This clean-water tank sits in a mopping robot's tail and lifts out upwards. Datum: x from the robot's middle, y behind its axle, z from the floor it stands on.

It passes a hatch at z 52.5: x ±86.6, y 121.25 to 156.6, trimmed by a circle of 166.6 radius about the axle's middle, with notches for the valves: x ±22 forward to y 104.5, and x ±6.2 back to y 167.4. A lid is welded on there, its rib 1.7 inside the outline. Ribs at x ±85.8 and y 155.4, and a wall at y 121.9 up to z 17, locate the foot. Two valves snap into 8 mm holes in walls up to 2 thick, at z 40: refill at the rear, x 0, pushed by a nozzle; outlet in front, x 15. Inside the tank a dip hose leads from the outlet valve down to z 3. A capacitive sensor, fixed in the robot behind the rear wall with its face at y 156.7, x -24, z 44, stops the filling.

If that fails, the surplus must fall through a 9.4 hole in the floor at (0,134). The tank must breathe. It holds at least 150 ml. 50,000 a year.

The outline follows the hatch with about 0.6 of play at the sides and rear: 172 by 34.5, trimmed to a radius of 166. The front face has only 0.25, so the hatch's edge backs the tank when the refill nozzle pushes.

ABS moulds thin and welds well to a lid. Walls of 1.6 suit the snap-in valves and let the sensor read through. One degree of draft guides the tank in and lets its foot pass between wall and ribs. Up to the sensor it holds about 47 cm² × 4.2 cm = 200 ml, of which the dip hose leaves some 6 ml.

A standpipe, whose bore narrows from 6.4 at the spout to 5.3 at the top, answers both remaining needs. Its top stands at 50.5, above the sensor and 2 below the rim, so air gets in and any surplus runs down. Below the floor it ends in a spout 8.8 across and 3 long, which passes through the hole underneath. The two valve holes are formed by slides.

CAD program (CadQuery, mm):

```python
"""Water tank. It breathes by the standpipe, through which any excess falls out under the robot. Here z counts from the ground; the floor on which the tank stands lies at z = 22."""

import cadquery as cq

DRAFT = 1
DEEP = 0.6
THIN_FILLET = 0.8
REACH = 320  # side openings run out this far, as their mould slides do
DECK_Z = 74.5
REAR_Z = 22
TANK_X, TANK_Y, TANK_R, TANK_Z, TANK_OUTLET = 86, (121.5, 156), 166, DECK_Z, (15, 62)
OVERFLOW = (0, 134)
REFILL_Z = 62


def robot_tank_plan(i):
    return (
        cq.Sketch()
        .push([(0, sum(TANK_Y) / 2)])
        .rect(2 * (TANK_X - i), TANK_Y[1] - TANK_Y[0] - 2 * i)
        .reset()
        .circle(TANK_R - i, mode="i")
        .reset()
        .vertices()
        .fillet(4 - i)
        .reset()
    )


def tank_holes():
    refill = (
        cq.Workplane("XZ", origin=(0, TANK_Y[1] - 3, 0))
        .center(0, REFILL_Z)
        .circle(4)
        .extrude(-(REACH - TANK_Y[1] + 3))
    )
    outlet = (
        cq.Workplane("XZ", origin=(0, TANK_Y[0] + 3, 0))
        .center(*TANK_OUTLET)
        .circle(4)
        .extrude(TANK_Y[0] + 3 + REACH)
    )
    return refill, outlet


top = cq.Workplane("XY", origin=(0, 0, TANK_Z))
body = top.placeSketch(robot_tank_plan(0)).extrude(REAR_Z - TANK_Z, taper=DRAFT)
cavity = (
    top.placeSketch(robot_tank_plan(1.6))
    .extrude(REAR_Z + 1.6 - TANK_Z, taper=DRAFT)
    .faces("<Z")
    .edges()
    .fillet(THIN_FILLET)
)
standpipe = (
    cq.Workplane("XY", origin=(*OVERFLOW, REAR_Z + 1.6))
    .circle(4.8)
    .extrude(TANK_Z - 2 - REAR_Z - 1.6, taper=DEEP)
)
spout = cq.Workplane("XY", origin=(*OVERFLOW, REAR_Z)).circle(4.4).extrude(-3, taper=DRAFT)
bore = (
    cq.Workplane("XY", origin=(*OVERFLOW, REAR_Z - 3))
    .circle(3.2)
    .extrude(TANK_Z - 2 - REAR_Z + 3, taper=DEEP)
)
refill, outlet = tank_holes()

# the foot of the standpipe, where it stands on the tank's floor
foot = cq.selectors.BoxSelector(
    (OVERFLOW[0] - 6, OVERFLOW[1] - 6, REAR_Z + 1.1),
    (OVERFLOW[0] + 6, OVERFLOW[1] + 6, REAR_Z + 2.1),
    boundingbox=True,
)

result = (
    body.cut(cavity)
    .union(standpipe)
    .edges(foot)
    .fillet(THIN_FILLET)
    .union(spout)
    .cut(bore)
    .cut(refill)
    .cut(outlet)
)
```
